A toy tank of 2 kg has two side rails, joined near the front by this member. It also carries two deck posts and one end of the electronics box.

Datum: the middle of the member, with y across the vehicle and x to the rear.
- Rails: inner faces at y = ±64. Each is held by two M4 screws at x = ±8, which reach 8 mm past the rail's inner face.
- Posts: stand on top at y = ±40. Each is held by two M4 screws from below, at x = ±8.
- Box: hangs below on two 3 mm thread-forming screws from above, at x = 8 and y = -23 and 9.
- Load: the tank is lifted by its turret, which puts 10 N on each post.
- The post screws are 16 mm long and need 8 mm of thread in the post.
- Used indoors, with some dripping water.
- 30,000 a year.

Every joint is a screw along or across a straight bar, so I take an extruded 6063 profile, saw it to 128 mm, then drill, tap and anodise it.

The section is 24 x 8 mm. The 8 mm leaves 2 mm of metal above and below an M4 thread in the end, and leaves the post screws their 8 mm of thread. Strength doesn't decide it: 10 N at 24 mm from the rail is 240 N mm, and even across the two post holes that is only about 2 MPa.

The end holes are drilled 15 mm deep and threaded for 12, which takes the 8 mm of screw with room to spare. They stop well short of the first cross hole, whose edge lies 21.7 mm in. The post holes are 4.5 mm and the box holes 3.2 mm, both plain clearance. A groove 4.4 mm wide and 3.5 deep runs along one face.

The model, in build123d:

```python
"""Front cross member. The origin is the middle of the end at the brief's y = 64, and z runs along the bar toward y = -64.
x points to the front and y down, so the groove lies underneath."""

from build123d import *

ADD = Mode.ADD
CUT = Mode.SUBTRACT
SIDES = (-1, 1)
BIG_CLEAR = 3.2
GRID = 8
FRAME_HALF_WIDTH = 64
BEAM_WIDTH, BEAM_THICK, GROOVE_WIDTH, GROOVE_DEPTH = 24, 8, 4.4, 3.5
BEAM_X = 54
POST_Y = 40
FRAME_SCREWS_X = (BEAM_X - GRID, BEAM_X + GRID)
M4_CLEAR = 4.5
M4_CORE = 3.3
M4_THREAD_DEPTH = 12
M4_DRILL_DEPTH = 15
BOX_Y = -7
BOX_EARS = [(x * FRAME_SCREWS_X[0], y * 2 * GRID) for x in SIDES for y in SIDES]


def anticlockwise(points):
    area = sum(a[0] * b[1] - a[1] * b[0] for a, b in zip(points, [*points[1:], points[0]]))
    return list(points) if area > 0 else list(points[::-1])


def polygon(points, radius=0):
    face = Face(Wire.make_polygon(anticlockwise(points)))
    return face.fillet_2d(radius, face.vertices()) if radius else face


def disc(diameter, at=(0, 0)):
    return Face(Wire.make_circle(diameter / 2, Plane((*at, 0))))


def discs(diameter, spots):
    return [disc(diameter, at) for at in spots]


ALONG_Y = Plane.XZ  # sketch in (x, z), extrude along -y


def pad(sketch, start, end, draft=0, mode=ADD, on=Plane.XY):
    """Extrudes from start to end, narrowing toward the end by the draft."""
    faces = sketch if isinstance(sketch, list) else sketch.faces()
    faces = [face if face.normal_at().Z > 0 else -face for face in faces]
    solids = extrude(faces, amount=abs(end - start), taper=draft, mode=Mode.PRIVATE).solids()
    add([on.location * Pos(0, 0, start) * (solid if end > start else solid.mirror(Plane.XY)) for solid in solids], mode=mode)


def bore(diameter, spots, start, end, draft=0, on=Plane.XY):
    pad(discs(diameter, spots), start, end, draft, CUT, on)


def spin(profile, mode=ADD, at=(0, 0), on=Plane.XY):
    """Revolves a profile of (radius, height) about the plane's normal."""
    face = profile if isinstance(profile, Face) else polygon(profile)
    solid = revolve(Plane.XZ.location * face, Axis.Z, mode=Mode.PRIVATE)
    add(on.location * Pos(*at) * solid, mode=mode)


def drilled(diameter, depth):
    return [(0, 0), (diameter / 2, 0), (diameter / 2, -depth), (0, -depth - 0.3 * diameter)]


BEAM_SECTION = [(-BEAM_WIDTH / 2, -BEAM_THICK / 2), (BEAM_WIDTH / 2, -BEAM_THICK / 2), (BEAM_WIDTH / 2, BEAM_THICK / 2),
                (GROOVE_WIDTH / 2, BEAM_THICK / 2), (GROOVE_WIDTH / 2, BEAM_THICK / 2 - GROOVE_DEPTH),
                (-GROOVE_WIDTH / 2, BEAM_THICK / 2 - GROOVE_DEPTH), (-GROOVE_WIDTH / 2, BEAM_THICK / 2), (-BEAM_WIDTH / 2, BEAM_THICK / 2)]
BEAM_CORNER = 0.5
CROSS_HOLES = [*((M4_CLEAR, x * GRID, FRAME_HALF_WIDTH - y * POST_Y) for x in SIDES for y in SIDES),
               *((BIG_CLEAR, -GRID, FRAME_HALF_WIDTH - BOX_Y - y) for x, y in BOX_EARS if x > 0)]
length = 2 * FRAME_HALF_WIDTH
cross_holes = CROSS_HOLES

with BuildPart() as part:
    extrude(polygon(BEAM_SECTION, BEAM_CORNER), amount=length)
    for end in (Plane.XY.offset(length), Plane((0, 0, 0), z_dir=(0, 0, -1), x_dir=(1, 0, 0))):
        for side in SIDES:
            spin(drilled(M4_CORE, M4_DRILL_DEPTH), CUT, (side * GRID, 0), end)
        bore(4, [(side * GRID, 0) for side in SIDES], 0, -M4_THREAD_DEPTH, on=end)
    for diameter, x, z in cross_holes:
        bore(diameter, [(x, z)], -BEAM_THICK, BEAM_THICK, on=ALONG_Y)

result = part.part
```
